- Bulkhead in a model submarine's dry tube, 123 mm bore. It holds the drive motor and passes 18 W of its heat to a cooling bar.
- Datum: tube axis, seen from aft, y starboard, z up.
- Four M4 rods on a 54 mm radius, at top, bottom and sides.
- Front face: motor on the axis, boss 13 mm, M3 screws at z ±12.5, with a metal jacket 41 mm across.
- Rear face: cooling bar, 24.8 mm across at y -33, z 0, M3 screws 6.5 mm either side.
- Two servo plates, with tabs 16 x 3 mm: upright at (27.5, -34), level at (-34, -27.5).
- Push rods with 6.4 mm nuts and eye ends 8 mm wide pass at (51, -18) and (-18, -51).
- A 7 mm hose passes at (38, 14); leads pass at (0, 39) and (26, 38) in snap bushings for 18 mm holes in 3 mm sheet.
- Taped or glued in front: speed controller 28 x 25 at (-36, 18.5), cut-out 20 x 8 at (0, 24.5), leak probe 14 x 8 at (0, -45.5).

Heat decides the material. Plastic sheet would hold the motor but keep its 18 W in the tube, so this frame is 3 mm aluminium, cut by laser and deburred. The motor's jacket ends 20.5 mm from the axis and the cooling bar begins at 20.6 on the other face, so much of the heat has only a short way through the sheet. The three windows lie below, to starboard and at the upper port side, clear of that path.

The disc is 120 mm across and clears the tube by 1.5 mm; the four rods place it through 4.3 mm holes. A 13.2 mm hole centres the motor's boss. The servo plates' tabs enter slots 0.3 mm wider than themselves.

For the push rods the rim is notched, 12 mm wide, which leaves 2 mm on either side of their eye ends and more round their nuts. The hose has a 9 mm hole, and the leads have two 18 mm holes for their bushings, so no wire rubs on a metal edge.

The model, in FreeCAD:

```python
"""Motor frame. X is the datum's y (starboard), Y is its z (up), and Z runs aft from the front face at 0."""

from math import cos, radians, sin
import FreeCAD as App
import Part
from FreeCAD import Vector

PLATE_T = 3
RACK_R = 60
RACK_ROD_R = 54
RACK_ANGLES = (0, 90, 180, 270)
TAB_W = 16
TAB_PLAY = 0.3
SWITCH_WAY = (0, 39)
AERIAL_AT = (26, 38)
GROMMET_HOLE = 18
MOTOR_BOSS_D = 13
MOTOR_SCREWS = 25
COOLER_AT = (-33, 0)
COOLER_SCREWS = 13
CHANNELS = {"plane": 0, "rudder": 90}
ROD_Y = 51
ROD_Z = -18
SERVO_ARM = 16
SERVO_Z = ROD_Z - SERVO_ARM
SERVO_SEAT_Y = 29
INLET_AT = (38, 14)
HOSE_WAY_D = 9
CLEAR = {3: 3.4, 4: 4.5, 5: 5.5, 6: 6.6}


def dial(r, angle):
    """The point (y, z) at a clock angle."""
    return r * sin(radians(angle)), r * cos(radians(angle))


def turned_on(point, angle):
    """A point (y, z) of the plane's gear, as it lies for the channel at that clock angle."""
    return tuple(App.Rotation(Vector(0, 0, 1), -angle).multVec(Vector(*point, 0)))[:2]


def channel_slots(place, width, height):
    return [(turned_on(place, angle), *((height, width) if angle else (width, height))) for angle in CHANNELS.values()]


def slot(place, width, height):
    x, y = place
    box = Part.makeBox(width, height, PLATE_T, Vector(x - width / 2, y - height / 2, 0))
    if min(width, height) > 2 * PLATE_T:
        return box.makeFillet(3, [e for e in box.Edges if e.BoundBox.ZLength > PLATE_T / 2])
    return box


SERVO_SLOTS = channel_slots((SERVO_SEAT_Y - PLATE_T / 2, SERVO_Z), PLATE_T + TAB_PLAY, TAB_W + TAB_PLAY)
MOTOR_SCREW_AT = [(0, way * MOTOR_SCREWS / 2) for way in (-1, 1)]
COOLER_SCREW_AT = [(COOLER_AT[0] + way * COOLER_SCREWS / 2, COOLER_AT[1]) for way in (-1, 1)]
MOTOR_WINDOWS = [((0, -32), 36, 16), ((35, -3), 22, 16), ((-24, 41), 18, 12)]  # clear of the heat's way from motor to cooling bar
holes = [((0, 0), MOTOR_BOSS_D + 0.2), (INLET_AT, HOSE_WAY_D), (SWITCH_WAY, GROMMET_HOLE), (AERIAL_AT, GROMMET_HOLE), *[(place, CLEAR[3]) for place in MOTOR_SCREW_AT + COOLER_SCREW_AT]]
slots = [*SERVO_SLOTS, *MOTOR_WINDOWS, *channel_slots((ROD_Y + 4, ROD_Z), 20, 12)]

frame = Part.makeCylinder(RACK_R, PLATE_T)
for place, d in [*holes, *[(dial(RACK_ROD_R, angle), 4.3) for angle in RACK_ANGLES]]:
    frame = frame.cut(Part.makeCylinder(d / 2, PLATE_T, Vector(*place, 0)))
for place, width, height in slots:
    frame = frame.cut(slot(place, width, height))

result = frame.removeSplitter()
Part.show(result)
```
